A weld head is clamped to the front of a 2 mm sheet-steel panel, and the sheet alone is too soft for it. Two of these parts, one behind each clamping stud, are to stiffen it for good.

When the needles press, they push the head up with 123 N, 173 mm in front of the panel. Each part takes half of that moment. The M8 studs come through the panel on the part's centreline, at 40, 100 or 160 mm above the panel's lower edge. Each position has a hexagon weld nut (DIN 929) behind the part and welded to it, 14 mm across flats, and a stud pulls on the nut with 2,500 N.

The cabinet's folded edges touch the panel's back up to 22 mm and from 238 mm upward. Toward the middle of the panel, a plastic flange begins 12.5 mm from the stud's centreline. To the rear there is space enough. Indoor use. With 300 machines a year we need 600.

Each part has to carry 123 x 0.173 / 2 = 10.6 N·m. A flat strip, 24 mm wide and 1.5 mm thick, has a section modulus of only 9 mm³ and would see 1,180 N/mm². Folded to a channel with sides 14 mm deep, the same sheet has about 125 mm³ at a stud hole, and the stress falls to some 85 N/mm². DC01 bears that.

The channel's back lies flat on the panel, where it is spot-welded, and its sides point to the rear. The nuts sit inside, on about 18 mm of flat between the bends; across their corners they measure 16 mm. Each stud pulls its nut, the channel and the panel together.

At 24 mm wide, the channel passes the plastic flange with 0.5 mm to spare. It is 210 mm long and stops 3 mm short of the cabinet's folded edges at both ends. The three holes are 10.7 mm, to take the weld nut's centring collar, 10.5 mm across. A 9 mm hole would pass the M8 stud but be 1.5 mm too small for the collar, so the nut would not sit down on the sheet. Laser and press brake make it without special tools.

CAD program (FreeCAD, mm):

```python
"""Panel stiffener. y runs up from the panel's mid-height, 130 mm above its lower edge; z runs to the rear from the panel's back."""

import FreeCAD as App
import Part
from FreeCAD import Vector

SHEET = 1.5  # every bend has an inner radius of one thickness
CABINET_H = 260
CLAMP_HS = (40, 100, 160)
STIFFENER_W, STIFFENER_D, STIFFENER_L = 24, 14, 210
NUT_HOLE = 10.7  # takes the centring collar of a weld nut M8, 10.5 across


def drill(shape, places, d, depth):
    return shape.cut([Part.makeCylinder(d / 2, depth, Vector(x, y, z - depth)) for x, y, z in places])


def rounded_block(width, z, radius):
    """A block along y from height z up, with its two long bottom edges rounded."""
    block = Part.makeBox(width, STIFFENER_L, STIFFENER_D, Vector(-width / 2, -STIFFENER_L / 2, z))
    edges = [e for e in block.Edges if abs(e.Length - STIFFENER_L) < 1e-6 and abs(e.CenterOfMass.z - z) < 1e-6]
    return block.makeFillet(radius, edges)


outside = rounded_block(STIFFENER_W, 0, 2 * SHEET)
inside = rounded_block(STIFFENER_W - 2 * SHEET, SHEET, SHEET)
channel = outside.cut(inside)
channel = drill(channel, [(0, h - CABINET_H / 2, SHEET) for h in CLAMP_HS], NUT_HOLE, SHEET)

result = channel.removeSplitter()
Part.show(result)
```
